Design the pinion on the motor shaft of a brushless servo. Heights are from the motor's face.

- Plain round shaft, Ø1.490 to 1.500 mm, ending at 3.4. A Ø4.4 nose round it rises to 0.7.
- Driven wheel: 51 teeth, module 0.3, 20°, shift -0.4, centre distance 9.0 mm, face from 2.1 to 3.1. The ratio is about 5.7:1.
- Torque 25 mN m at stall, in both directions; up to 28,900 rpm.
- It must not slip on the thinnest shaft, and no adhesive may run into the motor.
- It turns inside a bore of Ø4.8 that is closed at 3.8.
- 1,500 a year.

With 51 teeth on the wheel, the centre distance leaves nine for the pinion. The bore then has 0.35 mm of wall under the tooth roots; eight teeth of this module would leave 0.2 mm. A shift of +0.4 counters undercut.

The pinion is held by its press fit alone. Its bore is kept between 1.481 and 1.487 mm, so it is 0.003 mm tight on the thinnest shaft and 0.019 mm on the thickest. A round broach sizes the bore to these limits.

42CrMo4 bought already toughened needs no later heat treatment that could move this bore. The blank is turned and then hobbed. At 2.2 mm the pinion is over twice as long as the wheel's face, which adds grip. It ends flush with the shaft and stays 0.5 mm clear of the motor's nose.

The model, in build123d:

```python
"""Motor pinion. Its lower end is z = 0, which lies 1.2 mm above the motor's face."""

from collections import namedtuple
from math import acos, cos, degrees, radians, sin, tan
from build123d import *

Teeth = namedtuple("Teeth", "module count shift angle backlash")
MOTOR_TEETH = Teeth(0.3, 9, 0.4, 20, 0.015)
PRESS = 0.02
EDGE = 0.1
MOTOR_PINION_L, MOTOR_PINION_BORE = 2.2, 1.485  # pressed on the motor's shaft of 1.49 to 1.5


def tip_radius(teeth):
    return teeth.module * (teeth.count / 2 + 1 + teeth.shift)


def root_radius(teeth):
    return teeth.module * (teeth.count / 2 - 1.25 + teeth.shift)


def half_tooth(teeth, radius):
    """Half the angle that an involute tooth fills at that radius."""
    pressure, pitch = radians(teeth.angle), teeth.module * teeth.count / 2
    thick = teeth.module * (radians(90) + 2 * teeth.shift * tan(pressure)) - teeth.backlash
    there = acos(min(1, pitch * cos(pressure) / radius))
    return degrees(thick / (2 * pitch) + tan(pressure) - pressure - tan(there) + there)


def polar(radius, angle):
    return radius * cos(radians(angle)), radius * sin(radians(angle))


def tooth_gaps(teeth):
    """All the gaps of a gear whose first tooth points along +x: involute flanks on a round root."""
    root, rim, middle = root_radius(teeth), tip_radius(teeth) + 0.02, 180 / teeth.count
    start = max(root + teeth.module / 4, teeth.module * teeth.count / 2 * cos(radians(teeth.angle)))
    radii = [start + (rim - start) * (k / 4) ** 1.5 for k in range(5)]
    left, right = ([polar(r, middle + side * (middle - half_tooth(teeth, r))) for r in radii] for side in (1, -1))
    with BuildSketch() as gap:
        with BuildLine():
            Spline(*right)
            ThreePointArc(right[-1], polar(rim, middle), left[-1])
            Spline(*left[::-1])
            ThreePointArc(left[0], polar(root, middle), right[0])
        make_face()
    with BuildSketch() as gaps:
        with PolarLocations(0, teeth.count):
            add(gap.sketch)
    return gaps.sketch


def keyway_corners(stub):
    """Foot and head of the keyway for a tooth of the stub, each as radius and half angle."""
    return [(radius, half_tooth(stub.teeth, radius)) for radius in (stub.bore / 2, (stub.d - PRESS) / 2)]


def socket(stub):
    """A wheel's bore with its keyways: straight flanks grip the stub's teeth, and round floors centre it on their ground tips."""
    (inner, foot), (outer, head) = keyway_corners(stub)
    with BuildSketch() as keyway:
        with BuildLine():
            Polyline(polar(outer, head), polar(inner, foot), polar(inner, -foot), polar(outer, -head))
            RadiusArc(polar(outer, head), polar(outer, -head), outer)
        make_face()
    with BuildSketch() as sketch:
        Circle(inner)
        with PolarLocations(0, stub.teeth.count):
            add(keyway.sketch)
    return sketch.sketch


def section(points):
    """Half section (radius, height) of a turned piece, to be revolved about z."""
    with BuildSketch(Plane.XZ) as sketch:
        Polygon(*points, align=None)
    return sketch.sketch


def broken(points):
    """The same section with a chamfer at each corner (radius, height, size) that gives one."""
    out = []
    for before, corner, after in zip(points[-1:] + points, points, points[1:] + points[:1]):
        here = Vector(*corner[:2])
        spots = [here + (Vector(*other[:2]) - here).normalized() * corner[2] for other in (before, after)] if len(corner) > 2 else [here]
        out += [(spot.X, spot.Y) for spot in spots]
    return out


def wheel_section(teeth, bore, width):
    rim = tip_radius(teeth)
    return broken([(bore / 2, 0, EDGE), (rim, 0, EDGE), (rim, width, EDGE), (bore / 2, width, EDGE)])


half_section = wheel_section(MOTOR_TEETH, MOTOR_PINION_BORE, MOTOR_PINION_L)
teeth = MOTOR_TEETH
width = MOTOR_PINION_L
stub = None

with BuildPart() as gear:
    revolve(section(half_section), Axis.Z)
    extrude(tooth_gaps(teeth), amount=width, dir=(0, 0, 1), mode=Mode.SUBTRACT)
    if stub:
        extrude(socket(stub), amount=max(z for _, z in half_section), dir=(0, 0, 1), mode=Mode.SUBTRACT)

result = gear.part
```
